Four of these hold the upper deck of a delivery robot's base above its base plate.

Requirements:
- The facing sides of the two plates are 146 mm apart. The lower plate is steel, 6.35 mm thick; the upper is aluminium, 4.76 mm thick.
- Both plates have a 9.2 mm hole at each place: 185 mm to either side of the robot's centre, and 112 mm ahead of or behind it. These holes must also locate the deck sideways.
- Outside each plate there is room for a head 15 mm across and 4 mm high.
- A wheel opening in the lower plate begins 23.5 mm from the hole's centre.
- When someone pushes the robot, each part takes up to 150 N of pull or thrust and 20 N sideways.
- The deck comes off for repairs, so the joints must stand repeated opening.
- Dry indoor air. 4,800 pieces a year.

This is a spacer that also has to locate, so each end gets a shoulder and a spigot. The shoulders, 146 mm apart, set the height. The 8.97 mm spigots enter the 9.2 mm holes and fix the deck within about 0.1 mm at each end. They are 4 mm long, shorter than the thinner plate, so a screw's head clamps the plate and not the spigot. That head must be flanged, 13.6 mm across: an ordinary M6 cap head of 10 mm would overlap the 9.2 mm hole by only 0.4 mm all round.

Each end is tapped M6, 14 mm deep in a 19 mm hole. Steel threads stand repeated opening better than aluminium ones. Bright bar of 15.875 mm needs no turning on its outside. In bending it sees 20 × 146 / 2 = 1,460 N mm, or 4 MPa in the full section, so stiffness and the clamped shoulder matter more than strength.

A relief behind each spigot lets the shoulder seat flat, and chamfers of 0.3 mm lead it in. Free-cutting steel suits a small turned part at 4,800 a year. It is zinc plated.

The model, in CadQuery:

```python
"""Chassis pillar."""

import cadquery as cq

END_THREAD, END_DRILL = 14, 19  # depths from the spigot's tip
PILLAR_D = 15.875
SPIGOT_D, SPIGOT_L, SPIGOT_PLAY, SPIGOT_LEAD, RELIEF_D, RELIEF_W = 9, 4, 0.03, 0.3, 8.6, 1.1  # the play is taken off the spigot's diameter
PILLAR_L = 146

bar = (
    cq.Workplane("XY")
    .circle(PILLAR_D / 2)
    .extrude(PILLAR_L)
    .edges("%CIRCLE")
    .chamfer(SPIGOT_LEAD)
)

for tip_z, outward, end in ((-SPIGOT_L, -1, "<Z"), (PILLAR_L + SPIGOT_L, 1, ">Z")):
    tip = cq.Plane(origin=(0, 0, tip_z), xDir=(1, 0, 0), normal=(0, 0, outward))
    bar = (
        bar.union(cq.Workplane(tip).circle(RELIEF_D / 2).extrude(-SPIGOT_L))
        .union(cq.Workplane(tip).circle((SPIGOT_D - SPIGOT_PLAY) / 2).extrude(-(SPIGOT_L - RELIEF_W)))
        .edges(end)
        .chamfer(SPIGOT_LEAD)
        .cut(cq.Workplane(tip).circle(3).extrude(-END_THREAD))
        .cut(cq.Workplane(tip).circle(2.5).extrude(-END_DRILL))
    )

result = bar
```
